Once its rotor has slowed below half speed, a vacuum pump is filled with air through a port that the user opens with a screwdriver; the part that shuts this port must also meter the air to 100 mbar l/s at most, because a rush would bend the pump's blades. The port is a well in an aluminium base, 13.5 mm wide and 4 mm deep, and nothing may stand out of it; measured from the well's floor, a groove 10 mm wide and 1.14 mm deep holds a 7 × 1.5 mm O-ring, an M6 × 1 thread follows down to 11 mm, and a 5 mm hole leads on into the pump. Yearly need: 1,000.

The plug has to seal, then leak by a known amount. Its 12 mm head presses the O-ring until metal meets the well's floor. One turn lifts it 1 mm, more than the ring's 0.36 mm of squeeze, and air enters through the 0.75 mm gap round the head.

A flat along the thread, 2.3 mm from the axis, then meters it. Inside the 5 mm core of the base's thread it leaves 0.264 mm². At 20 l/s per cm² that passes 0.00264 × 20 × 1,000 = 53 mbar l/s. The flat runs into the relief under the head, so the air has a way past the first threads.

A flat at 2.2 mm passes 96, and so keeps to the limit only at its exact size. Milled 0.1 mm too deep, it passes 147 mbar l/s by the same sum; in a thread whose core is 5.15 mm, as the M6 tolerance allows, it passes 137. At 2.3 mm, with a tolerance of +0.05/0, the flat passes 87 at most, even in the widest core. In the narrowest, 4.92 mm, it still passes at least 21, and filling only takes longer. While the plug is turned, the air presses it inward with some 2 N and the thread's flanks centre it, so side play doesn't widen the gap.

The shank is 9 mm long. After two turns about 5 mm of full thread still holds, and the flat still sets the flow.

The head is 4 mm high, level with the well's rim, with a 1.6 mm screwdriver slot. The plug is turned from 304 stainless steel, since an aluminium one would gall in the aluminium thread. Slot and flat are milled.

The part in build123d (millimetres):

```python
"""Vent plug."""

from build123d import *

EDGE = 0.5
RELIEF_W, RELIEF_H = 2, 0.75  # thread run-outs
VENT_M = 6
VENT_WELL_H = 4
PLUG_HEAD_D, PLUG_SLOT_W = 12, 1.6
PLUG_THREAD, PLUG_SLOT_H, BLEED_R = 9, 1.6, 2.3  # one turn lifts the seal, and a flat on the thread, milled to +0.05/0, meters the air


def turned(profile, arc=360):
    """The solid that an (r, z) outline sweeps about the z axis."""
    with BuildPart() as part:
        with BuildSketch(Plane.XZ):
            Polygon(*profile, align=None)
        revolve(axis=Axis.Z, revolution_arc=arc)
    return part.part


def threaded_end(m, tip, shoulder):
    """Outline of a male thread from its chamfered tip to the relief at its shoulder."""
    way, root = (1 if shoulder > tip else -1), m / 2 - RELIEF_H
    relief = shoulder - way * RELIEF_W
    return [(root, tip), (m / 2, tip + way * RELIEF_H), (m / 2, relief), (root, relief), (root, shoulder)]


r = PLUG_HEAD_D / 2
with BuildPart() as plug:
    add(turned([(0, -PLUG_THREAD), *threaded_end(VENT_M, -PLUG_THREAD, 0), (r, 0),
                (r, VENT_WELL_H - EDGE), (r - EDGE, VENT_WELL_H), (0, VENT_WELL_H)]))
    with Locations((0, 0, VENT_WELL_H)):
        Box(PLUG_HEAD_D, PLUG_SLOT_W, 2 * PLUG_SLOT_H, mode=Mode.SUBTRACT)
    with Locations((BLEED_R, 0, -RELIEF_W / 2)):
        Box(VENT_M, VENT_M, PLUG_THREAD, align=(Align.MIN, Align.CENTER, Align.MAX), mode=Mode.SUBTRACT)

result = plug.part
```
